- Completes the rear of a fixed wing section between fuselage and boom. It has no moving surface and no spar.
- Datum: its front joint plane, square to the direction of flight, and the aircraft's centre plane.
- In front, the wing root is bonded on over the whole plane.
- Inboard, the fuselage's curved flank, 88 to 97 mm out.
- Outboard, the boom's wing stub at 315 mm, with its trailing edge 121 mm behind the datum.
- A 35 × 20 mm metal plate is bonded on the upper skin, 42 mm back and 235 mm out.
- Air load at most 450 Pa; people will also lift the aircraft here.
- Needed: 30 a year.

This piece is bonded in front and inboard and carries little, so it can be a closed, light box. It is sintered in PA12 with a 0.9 mm skin.

- The front is a 1.4 mm wall over the whole joint plane. It gives the glue a face instead of a thin edge.
- The inboard wall follows the fuselage at 0.15 mm, again for glue.
- Ribs stand 150 and 232 mm out. The second runs under the metal plate, so the skin there doesn't dent.
- Slots in the ribs and in the outboard wall let the powder out; without them it would stay in the box.
- The trailing edge is about 1.7 mm thick and solid over its last 13 mm or so. A sharper one would be hard to print and would chip when the aircraft is lifted.

The part in build123d (millimetres):

```python
"""Right root trailing edge. x runs aft, with the front joint plane at x = 890; y runs out to the right from the aircraft's centre plane, z up from the ground."""

import math
from bisect import bisect
from collections import namedtuple
from functools import cache
from build123d import *

LEFT, RIGHT = -1, 1
SIDES = (LEFT, RIGHT)
SUB, KEEP = Mode.SUBTRACT, Mode.INTERSECT
SKIN = 0.8
RIB = 1.4
BOND = 0.15  # glue line, and play a side in printed bores
POD = [(60, 10, 356, 386, 371), (63, 24, 345, 398, 371), (70, 37, 337, 410, 372), (80, 47, 331, 419, 373), (96, 58, 324, 432, 375),
       (120, 69, 315, 446, 378), (170, 84, 305, 470, 386), (215, 91, 299, 486, 393), (261, 95, 296, 501, 399), (304, 97, 295, 512, 404),
       (390, 99, 295, 527, 411), (454, 99, 296, 532, 414), (540, 99, 297, 538, 417), (640, 99, 302, 541, 421), (772, 99, 307, 548, 427),
       (890, 98, 309, 554, 432), (985, 93, 310, 558, 437), (1012, 91, 311, 558, 440), (1025, 90, 319, 558, 443), (1034, 89, 333, 558, 449),
       (1040, 88, 351, 558, 456), (1047, 87, 363, 558, 460), (1058, 86, 368, 557, 462), (1086, 83, 371, 556, 464)]
POD_FULLNESS = (2.4, 2.8)  # above and below the widest line; 2 is an ellipse
HATCH_END = 390
COWL_X = 1012
FIREWALL_X = 890
Surface = namedtuple("Surface", "lead trail hinge thick bias")
WING = Surface((595, 0.147), (1007.5, 0.012), (911, 0.05), 0.11, 0.16)
WING_Z, DIHEDRAL = 472, 2
ROOT_END = 315
WING_JOINT = 552
ROOT_FILLET = [(66, 17), (82, 12), (98, 6), (116, 2.2), (138, 0.5), (165, 0)]  # span, growth of the section
SPAR_X = 810
SPAR_H = 2.5
SPAR = (25, 22.2)
REAR_SPAR_X = 880
REAR_SPAR = (10, 8)
LEAD_X = 835
LOOM_X = 770


def through(rows, x):
    """The row at x, on curves that pass through the given rows and never overshoot them."""
    k = min(max(bisect([r[0] for r in rows], x) - 1, 0), len(rows) - 2)
    rate = lambda i, j: (rows[i + 1][j] - rows[i][j]) / (rows[i + 1][0] - rows[i][0])

    def slope(i, j):
        p, q = rate(max(i - 1, 0), j), rate(min(i, len(rows) - 2), j)
        return 2 * p * q / (p + q) if p * q > 0 else 0

    h = rows[k + 1][0] - rows[k][0]
    t = min(max((x - rows[k][0]) / h, 0), 1)
    return [(1 + 2 * t) * (1 - t) ** 2 * rows[k][j] + t * (1 - t) ** 2 * h * slope(k, j) + t * t * (3 - 2 * t) * rows[k + 1][j]
            + t * t * (t - 1) * h * slope(k + 1, j) for j in range(1, len(rows[0]))]


def stations(rows, x0, x1, count):
    """Places from x0 to x1 that lie closer where the outline is steep."""
    fine = [x0 + (x1 - x0) * k / 600 for k in range(601)]
    sizes = [through(rows, x) for x in fine]
    run = [0]
    for a, b in zip(sizes, sizes[1:]):
        run.append(run[-1] + math.hypot(fine[1] - fine[0], max(abs(v - u) for u, v in zip(a, b))))
    return [x0, *(fine[bisect(run, run[-1] * k / count)] for k in range(1, count)), x1]


def oval(plane, half, low, high, mid, fullness):
    """A rounded section in the plane: half to each side, from low to high, widest at mid."""
    edges = []
    for side in SIDES:
        points = []
        for k in range(13):
            c, s = math.sin(k * math.pi / 12), -math.cos(k * math.pi / 12)
            n, reach = (fullness[0], high - mid) if s > 0 else (fullness[1], mid - low)
            r = (abs(c) ** n + abs(s) ** n) ** (-1 / n)
            points.append(plane.from_local_coords((side * half * r * c, mid + reach * r * s)))
        way = plane.x_dir * (side * half * math.pi / 12)
        edges.append(Edge.make_spline(points, [way, -way], parameters=list(range(13)), scale=False))
    return Wire(edges)


def section(rows, fullness, x, inset=0.0):
    """The section of a body of rows at x, inset square to its skin."""
    near = [(through(rows, x + inset * k / 4), inset * math.sqrt(1 - k * k / 16)) for k in (range(-4, 5) if inset > 0 else [0])]
    return oval(Plane.YZ.offset(x), min(r[0] - w for r, w in near), max(r[1] + w for r, w in near), min(r[2] - w for r, w in near), through(rows, x)[3], fullness)


def body(rows, fullness, x0, x1, count, inset=0.0):
    return Solid.make_loft([section(rows, fullness, x, inset) for x in stations(rows, x0, x1, count)])


def pod(x0, x1, inset=0.0):
    return body(POD, POD_FULLNESS, x0, x1, 40 if x0 < HATCH_END - 50 else 16 if x0 >= COWL_X else 7, inset)


def block(x=(-3000, 3000), y=(-3000, 3000), z=(-3000, 3000)):
    return Solid.make_box(x[1] - x[0], y[1] - y[0], z[1] - z[0], Plane((x[0], y[0], z[0])))


def rod(d, start, end):
    way = Vector(end) - Vector(start)
    return Solid.make_cylinder(d / 2, way.length, Plane(start, z_dir=way))


def at(line, s):
    return line[0] + line[1] * s


def half_thick(surface, s, x):
    """Half the thickness of a NACA four-digit section, with a trailing edge thick enough to print."""
    chord = at(surface.trail, s) - at(surface.lead, s)
    f = max(x - at(surface.lead, s), 0) / chord
    return 5 * surface.thick * chord * (0.2969 * math.sqrt(f) - 0.126 * f - 0.3516 * f ** 2 + 0.2843 * f ** 3 - 0.1015 * f ** 4) + 0.4 * f


def foil(surface, s, wall=0.0, grow=0.0, share=1.0, setback=0.0):
    """The section at span s; with a wall, the room inside it; grown for a root fillet, thinned for a tip."""
    lead, trail = at(surface.lead, s), at(surface.trail, s)
    u0, u1 = (math.sqrt(2.5 / (trail - lead)), math.sqrt(1 - 13 / (trail - lead))) if wall else (0, 1)
    sides = []
    for side in (1, -1):
        def point(u):
            height = half_thick(surface, s, lead + (trail - lead) * u * u) * (1 + side * surface.bias) * (share + (1 - share) * u ** 12)
            front = lead + setback - grow
            return Vector(front + (trail - front) * u * u, s, side * (height + grow * (1 - (1 - u) ** 4) * (1 - 0.8 * u ** 8)))

        points = []
        for u in (u0 + (u1 - u0) * k / 12 for k in range(13)):
            way = (point(u + 1e-4) - point(u)).normalized()
            points.append(point(u) + Vector(way.Z, 0, -way.X) * side * wall)
        sides.append(points)
    ends = [Edge.make_line(sides[0][k], sides[1][k]) for k in ((0, -1) if wall else (-1,))]
    return Wire([Edge.make_spline(points, parameters=list(range(13))) for points in sides] + ends)


def ribs(places):
    return [block(y=(s - RIB / 2, s + RIB / 2)) for s in places]


def rib_holes(surface, places, spans, reach=RIB):
    """Lightening slots through the ribs, which also let the powder out."""
    holes = []
    for s in places:
        for x0, x1 in spans(s):
            high = 1.15 * min(half_thick(surface, s, x0), half_thick(surface, s, x1))
            if x1 - x0 > high + 2 and high > 4:
                z = surface.bias * half_thick(surface, s, (x0 + x1) / 2)
                corners = Wire.make_rect(x1 - x0, high, Plane(((x0 + x1) / 2, s - reach, z), (1, 0, 0), (0, 1, 0)))
                holes.append(Solid.extrude(Face(corners.fillet_2d(0.45 * high, corners.vertices())), (0, 2 * reach, 0)))
    return holes


def wing_spans(s):
    return [(at(WING.lead, s) + 22, LOOM_X - 32), (max(LOOM_X - 24, at(WING.lead, s) + 22), SPAR_X - 17), (SPAR_X + 17, REAR_SPAR_X - 11), (REAR_SPAR_X + 11, at(WING.hinge, s) - 16)]


def wing_frame(side):
    return Pos(0, 0, WING_Z) * Rot(side * DIHEDRAL, 0, 0)


def spar_rod(d, x, s0, s1, h=SPAR_H):
    return rod(d, (x, s0, h), (x, s1, h))


def rear_spar_rod(d, s0, s1):
    return spar_rod(d, REAR_SPAR_X, s0, s1, SPAR_H - 0.5)


@cache
def root_shape(wall):
    """The centre wing from inside the pod to the nacelle, with its fillet."""
    spans = [s for s, _ in ROOT_FILLET] + [*range(190, ROOT_END, 25), ROOT_END - (RIB if wall else 0)]
    wires = [foil(WING, s, wall, through(ROOT_FILLET, s)[0]) for s in spans]
    return Solid.make_loft(wires).moved(wing_frame(RIGHT))


def wing_root(x0, x1):
    frame, places = wing_frame(RIGHT), (150, 232)
    with BuildPart() as room:
        add(root_shape(SKIN + 0.1))
        add(block((x0 + RIB, x1 - RIB)), mode=KEEP)
        add(pod(x0 - 10, min(x1 + 10, COWL_X), -BOND - RIB), mode=SUB)
        add([rib.moved(frame) for rib in ribs(places)], mode=SUB)
    with BuildPart() as root:
        add(root_shape(0))
        add(block((x0, x1)), mode=KEEP)
        add(pod(x0 - 10, min(x1 + 10, COWL_X), -BOND), mode=SUB)
        add(room.part, mode=SUB)
        spans = lambda s: [(a, b) for a, b in wing_spans(s)[:3] + [(FIREWALL_X + 10, 955)] if x0 < a and b < x1]
        add([hole.moved(frame) for hole in rib_holes(WING, (*places, ROOT_END - RIB / 2), spans)], mode=SUB)
        if x0 < SPAR_X:
            add([way.moved(frame) for way in (spar_rod(SPAR[0] + 2 * BOND, SPAR_X, 50, WING_JOINT), rear_spar_rod(REAR_SPAR[0] + 2 * BOND, 50, WING_JOINT),
                                              spar_rod(10, LEAD_X + 3, 50, 120), block((LOOM_X - 22, LOOM_X + 22), (50, 120), (-7, 12)))], mode=SUB)
    return root.part


@cache
def make_right_root_trailing_edge():
    return wing_root(FIREWALL_X, COWL_X + 10)


result = make_right_root_trailing_edge()
```
